The lower half of a drone's satellite receiver housing sits on top of a thin mast. It holds the receiver and gives its compass a fixed heading.

Datum: the centre of the joint with the upper shell, z up. That shell's rim is 53 mm across and 1.5 thick.
- Receiver: a round board, 44 mm, 16 g, underside at z = -2. Four tapping screws, 2.2 x 9.5, come from below on an 18 mm radius, at 0, 90, 180 and 270 degrees from +x. They pass the board and bite into posts of the upper shell, which start at z = -0.8 and take 7 mm of screw.
- The board's socket, 10.8 x 4.3 mm, faces down. It is centred 12 mm out, at 35 degrees, with its long side across the radius, and its lead is plugged in from outside.
- Mast: a 4 mm rod that ends at z = -8.5, glued in. Its top 6.2 mm has a flat, 1.4 mm from the axis, towards +x.

Expect a 5 N push by hand. 300 a year.

Dome, posts and a keyed socket in one small shell would need an elaborate mould, and 300 a year don't repay it. I print it in resin, which also holds the fine key.

The shell is 1.5 mm thick and 6.5 deep, with a flat of 26 mm in the middle. Four posts rise to z = -2 and carry the board. The screw heads sink in from below to z = -3.7. From there 9.5 mm of screw passes the post and the board and leaves 6.6 mm in the upper shell.

A stem runs down to z = -14.5 and takes 6 mm of rod in a 4.2 mm bore. Inside is a small key, 0.1 mm off the rod's flat, so the housing goes on in one heading. The stem's wall is 1.2 mm at its end and swells into the shell, because a push bends it there. The socket's window has 0.3 mm of room all round.

The part in CadQuery (millimetres):

```python
"""Puck base."""

import cadquery as cq

SHELL = 1.5
ROD_D = 4
ROD_FLAT = 1.4
ROD_FLAT_L = 6.2
PUCK_D = 53
PUCK_LOW = 6.5
PUCK_STEM = 14.5
PUCK_SCREW_R = 18
PUCK_SOCKET, PUCK_SOCKET_R, PUCK_SOCKET_AT = (10.8, 4.3, 4.1), 12, 35  # JST GH, six ways, open to the underside
GNSS_Z = -2
PUCK_HEAD_Z = -3.7
DOWN = (True, True, False)


def puck_dome(height, wall):
    """The puck's lower body: a flat of 26 across, then a quarter ellipse to the rim."""
    flat, h = 13, height - wall
    return (
        cq.Workplane("XZ")
        .lineTo(0, -h)
        .lineTo(flat, -h)
        .ellipseArc(PUCK_D / 2 - flat - wall, h, 270, 360)
        .close()
        .revolve(360, (0, 0, 0), (0, 1, 0))
    )


def screws(z, radius, depth):
    """Four cylinders on the screw circle, down from z."""
    return (
        cq.Workplane("XY", origin=(0, 0, z))
        .polarArray(PUCK_SCREW_R, 0, 360, 4)
        .circle(radius)
        .extrude(-depth)
    )


stem_section = (
    cq.Sketch()
    .polygon([
        (0, -PUCK_LOW + 1),
        (7, -PUCK_LOW + 1),
        (7, -PUCK_LOW),
        (3.4, -PUCK_LOW - 5),
        (3.3, -PUCK_STEM),
        (ROD_D / 2 + 0.1, -PUCK_STEM),
        (ROD_D / 2 + 0.1, -PUCK_LOW - 2),
        (0, -PUCK_LOW - 2),
        (0, -PUCK_LOW + 1),
    ])
    .vertices(cq.selectors.NearestToPointSelector((3.4, -PUCK_LOW - 5, 0)))
    .fillet(5)
)
stem = cq.Workplane("XZ").placeSketch(stem_section).revolve(360, (0, 0, 0), (0, 1, 0))

rod_flat = (
    cq.Workplane("XY")
    .box(1, ROD_D - 0.5, ROD_FLAT_L - 1, centered=DOWN)
    .translate((ROD_FLAT + 0.6, 0, -PUCK_LOW - 2 - (ROD_FLAT_L - 1)))
)

socket = (
    cq.Workplane("XY")
    .box(PUCK_SOCKET[1] + 0.6, PUCK_SOCKET[0] + 0.6, 5)
    .translate((PUCK_SOCKET_R, 0, -PUCK_LOW))
    .rotate((0, 0, 0), (0, 0, 1), PUCK_SOCKET_AT)
)

shell = (
    puck_dome(PUCK_LOW, 0)
    .cut(puck_dome(PUCK_LOW, SHELL))
    .union(stem)
    .union(rod_flat)
    .union(screws(GNSS_Z, 3.4, 3))
    .cut(screws(GNSS_Z, 1.25, 4))
    .cut(screws(PUCK_HEAD_Z, 2.3, 6))
    .cut(socket)
)

result = shell
```
